A valve box sits on a tool beam, on a bridge made of flat-lying box tube, 70 mm wide, 30 mm high and with 2 mm walls. Four M6 screws pass upright through the bridge, 20 mm to each side of its middle one way and 31 mm the other, and clamp box, bridge and beam together with about 5 kN each. The tube's thin walls would cave in under that. This part, one at each screw, must carry the clamp force through the bridge from its lower face to its upper one. The box must sit flat and stay tight for years of handling indoors. With four in each machine, 160 are needed a year.

A short tube around each screw takes the clamp force past the thin walls. I saw it from S235 tube of 10 x 7 mm. The bore leaves 0.5 mm around an M6 screw, so the four screws still find their holes when the bridge has moved a little in welding.

The section is 40 mm². At 5 kN that is 125 MPa, about half the yield strength, so the screws should not be tightened to their own limit. They stand 6 mm outside the beam, so the bridge's lower wall still has to pass the force across to it; whether it dents there is to be tested.

Its length is 30 mm, the full height of the bridge, so its ends come level with both faces. It is welded in there and dressed flush, so that the box sits flat and no loose piece has to be held at assembly. A sawn end is good enough for that, and the sleeve is painted with the bridge.

The model, in CadQuery:

```python
"""Saddle sleeve."""

import cadquery as cq

BEAM = 50
SADDLE_SLEEVE_D = 10
TOOL_BOX_Z = 55

outside = SADDLE_SLEEVE_D
inside = 7
length = TOOL_BOX_Z - BEAM / 2

result = cq.Workplane("XY").circle(outside / 2).circle(inside / 2).extrude(length)
```
